An air filter regulator has to hang in front of a flat vertical panel, and this part holds it there.

Datum: the regulator's vertical axis and the shoulder on top of its body. Above the shoulder is a threaded neck, 30 mm in diameter and 11 mm high. A ring nut, 36 mm across and 8 mm high, screws down on it. The body is 38 mm square. The panel's face is 26 mm behind the axis. It has two M4 threads, 19 mm to either side and 15 mm above the shoulder.

The regulator weighs about 0.3 kg, but allow 50 N downward on its axis when someone catches the hose. The setting knob above the neck must stay free to turn. Workshop air can be damp. We need 200 a year.

Neck and nut leave room for a sheet of up to 3 mm: 11 mm of neck less 8 mm of nut. I use 2 mm steel, laser cut and bent once into an angle 50 mm wide, with zinc plating against the damp.

The horizontal leg has a 30.5 mm hole for the neck and reaches 21 mm in front of the axis, so the 36 mm nut is fully supported. The upright leg lies against the panel and stands 23 mm high, with two 4.5 mm holes at the given places.

The bend has a 2 mm inside radius and begins 22 mm behind the axis. The nut's edge is at 18 mm, so it seats on flat metal.

A 50 N pull acts about 25 mm from the upright leg. With a section modulus of 50 × 2² / 6 = 33 mm³, that gives 38 MPa at the bend.

CAD program (FreeCAD, mm):

```python
"""Regulator bracket."""

import FreeCAD as App
import Part
from FreeCAD import Vector
import math

UP = Vector(0, 0, 1)
BACK = Vector(0, 1, 0)
SIDES = (-1, 1)
CLEARANCE = {3: 3.4, 4: 4.5, 5: 5.5, 6: 6.6, 8: 9}  # ISO 273 medium

PROFILE = 40
HALF = PROFILE / 2
FRONT_POST_Y = 450
BEAM_FRONT = FRONT_POST_Y - HALF
AIR_PLATE_FRONT = BEAM_FRONT - 10
REGULATOR_Y = 394
REGULATOR_NECK = 30
HANGER_T, HANGER_W, HANGER_H = 2, 50, 23  # the regulator's bracket
HANGER_NOSE, HANGER_SCREW = 21, (19, 15)
REGULATOR_BACK = AIR_PLATE_FRONT - REGULATOR_Y


def folded(x, nose, back, height, t):
    """The section of a sheet with one upward bend, at an inside radius of its thickness."""
    inner, outer = t, 2 * t
    bend_y, bend_z = back - outer, outer

    def on_bend(radius):
        k = radius * math.sqrt(0.5)
        return Vector(x, bend_y + k, bend_z - k)

    a = Vector(x, -nose, 0)
    b = Vector(x, bend_y, 0)
    c = Vector(x, back, bend_z)
    d = Vector(x, back, height)
    e = Vector(x, back - t, height)
    f = Vector(x, back - t, bend_z)
    g = Vector(x, bend_y, t)
    h = Vector(x, -nose, t)
    edges = [
        Part.LineSegment(a, b).toShape(),
        Part.Arc(b, on_bend(outer), c).toShape(),
        Part.LineSegment(c, d).toShape(),
        Part.LineSegment(d, e).toShape(),
        Part.LineSegment(e, f).toShape(),
        Part.Arc(f, on_bend(inner), g).toShape(),
        Part.LineSegment(g, h).toShape(),
        Part.LineSegment(h, a).toShape(),
    ]
    return Part.Face(Part.Wire(edges))


section = folded(-HANGER_W / 2, HANGER_NOSE, REGULATOR_BACK, HANGER_H, HANGER_T)
part = section.extrude(Vector(HANGER_W, 0, 0))

REGULATOR_BRACKET_HOLES = [Part.makeCylinder((REGULATOR_NECK + 0.5) / 2, HANGER_T, Vector(0, 0, 0), UP)]
for side in SIDES:
    at = Vector(side * HANGER_SCREW[0], REGULATOR_BACK - HANGER_T, HANGER_SCREW[1])
    REGULATOR_BRACKET_HOLES.append(Part.makeCylinder(CLEARANCE[4] / 2, HANGER_T, at, BACK))

for hole in REGULATOR_BRACKET_HOLES:
    part = part.cut(hole)

result = part
Part.show(result)
```
